- Covers the tail of a robot-carried welding gun: leads, hoses and a moving copper shunt.
- Datum: the outer face of the gun's upright rear plate, at the middle of the cable gland in it. Forward and up are positive.
- Rear plate: gland nut 45 mm across flats; M4 nuts at x ±39.5, z ±14.4, shared with a cable boot that clamps from outside.
- Side brackets: M4 nuts on faces at x ±53, 54 forward, 16 down.
- In front, at 196, it meets another cover: 110 wide, from z +61 to -51, corners 11 above and 18 below.
- A hood stands on top, 76 to 82 wide, from 45 to 191.
- Under the hood, moving parts 54 wide pass down through the top, from 53 to 175.
- From 191 a cylinder lies 88 above the datum, 106 mm across and from 196 on 108.
- Spatter and knocks; 60 a year.

This is a shell with no load of its own: the boot's screws clamp its back wall against the metal plate, which takes the cable's pull. I print it in black PA12. At 60 a year a mould for this shape would not pay.

The outline follows the front cover, 110 x 112 mm with the same corners, so the two meet flush. It is 198 mm long, with a 2 mm wall all round and an open front, and slides on from behind.

A 66 mm slot in the top, from 51 mm forward to the front edge, gives the moving parts 6 mm on each side. The hood covers it. Where the cylinder begins, the top is cut to a 54.5 mm radius.

The back has a 54 mm hole, which clears the gland nut's 52 mm corners, and four 4.5 mm holes. One more on each side meets the brackets. Shallow grooves cross both shoulders.

The model, in build123d:

```python
"""Rear pan. y points forward and z up; the brief's datum lies at (0, -288, -266) here."""

from build123d import *

CLEAR = {2.5: 2.9, 3: 3.4, 4: 4.5, 5: 5.5, 6: 6.6, 8: 9, 10: 11, 12: 13.5}
GUN_AXIS = -178
BARREL_R = 54
REAR_FACE = -97
KEEL = 3
COVER_WALL = 2
PAN_WIDE = 110
PAN_TOP = -205
PAN_BOTTOM = -317
PAN_BACK = -290
PAN_SEAM = -92  # the pan is in two lengths that fit the powder bed
HOOD_BACK = -243
PAN_SIDE_SCREW = (-234, -282)
SEAM = (1.2, 0.6)
RELIEF_Z = -266
RELIEF_BOLT_R = 42
UMBILICAL_GLAND = 40
UNDER = (Align.CENTER, Align.CENTER, Align.MAX)
FLIP = Rot(180, 0, 0)


def outline(points, plane=Plane.XY):
    """A face through corners (u, v); a third number rounds that corner, or chamfers it if it is negative."""
    with BuildSketch() as sketch:
        with BuildLine():
            Polyline([p[:2] for p in points], close=True)
        make_face()
        for u, v, size in (p for p in points if len(p) == 3):
            corner = sketch.vertices().sort_by_distance((u, v, 0))[0]
            fillet(corner, size) if size > 0 else chamfer(corner, -size)
    face = sketch.face()
    return plane * (face if face.normal_at().Z > 0 else -face)


def block(x0, x1, y0, y1, z0, z1, mode=Mode.ADD):
    with Locations(((x0 + x1) / 2, (y0 + y1) / 2, (z0 + z1) / 2)):
        Box(abs(x1 - x0), abs(y1 - y0), abs(z1 - z0), mode=mode)


def facing(at, way):
    """A place at a point whose z looks that way."""
    return Location(Plane(at, z_dir=way))


def drilled(places, d, depth, above=0.2):
    with Locations(*[p * Pos(0, 0, above) for p in places]):
        Cylinder(d / 2, depth + above, align=UNDER, mode=Mode.SUBTRACT)


def behind(places, deep):
    """Places on the far face of what lies under them, looking away from it."""
    return [p * Pos(0, 0, -deep) * FLIP for p in places]


def rectangle(u0, u1, v0, v1, corner=None):
    return [(u, v, corner) if corner else (u, v) for u, v in ((u0, v0), (u1, v0), (u1, v1), (u0, v1))]


RELIEF_HOLES = [Rot(0, 0, a) * Pos(RELIEF_BOLT_R, 0, 0) for a in (-20, 20, 160, 200)]


def relief_screws(y):
    return [Pos(0, y, RELIEF_Z) * Rot(90, 0, 0) * p for p in RELIEF_HOLES]


PAN_BRACKETS = [Pos(0, PAN_SIDE_SCREW[0], 0) * Rot(0, 0, a) for a in (0, 180)]
BRACKET_NUT = facing((PAN_WIDE / 2 - COVER_WALL - KEEL, 0, PAN_SIDE_SCREW[1]), (-1, 0, 0))
PAN_SIDE_SCREWS = behind([p * BRACKET_NUT for p in PAN_BRACKETS], KEEL + COVER_WALL)


def pan_section(y, inset=0):
    half, top, bottom = PAN_WIDE / 2 - inset, PAN_TOP - inset, PAN_BOTTOM + inset
    return outline([(-half, bottom, 18 - inset), (half, bottom, 18 - inset), (half, top, 11 - inset), (-half, top, 11 - inset)], Plane.XZ.offset(-y))


def clear_barrel(y0, y1, r):
    drilled([facing((0, y1, GUN_AXIS), (0, 1, 0))], 2 * r, y1 - y0, above=0)


with BuildPart() as part:
    extrude(pan_section(PAN_SEAM), PAN_SEAM - PAN_BACK)
    fillet(part.faces().sort_by(Axis.Y)[0].edges(), 2)
    extrude(pan_section(PAN_SEAM, COVER_WALL), PAN_SEAM - PAN_BACK - COVER_WALL, mode=Mode.SUBTRACT)
    block(-33, 33, HOOD_BACK + 6, PAN_SEAM, PAN_TOP, PAN_TOP - COVER_WALL, Mode.SUBTRACT)
    clear_barrel(REAR_FACE - 1, PAN_SEAM, BARREL_R + 0.5)
    drilled([facing((0, PAN_BACK, RELIEF_Z), (0, -1, 0))], UMBILICAL_GLAND + 14, COVER_WALL)
    drilled([*relief_screws(PAN_BACK), *PAN_SIDE_SCREWS], CLEAR[4], COVER_WALL)
    seam = (pan_section(HOOD_BACK + 6, -1) - pan_section(HOOD_BACK + 6, SEAM[1])) & outline(rectangle(-PAN_WIDE, PAN_WIDE, PAN_TOP - 11, PAN_TOP + 2), Plane.XZ.offset(-HOOD_BACK - 6))
    extrude(seam, SEAM[0], dir=(0, -1, 0), mode=Mode.SUBTRACT)  # across both shoulders

result = part.part
```
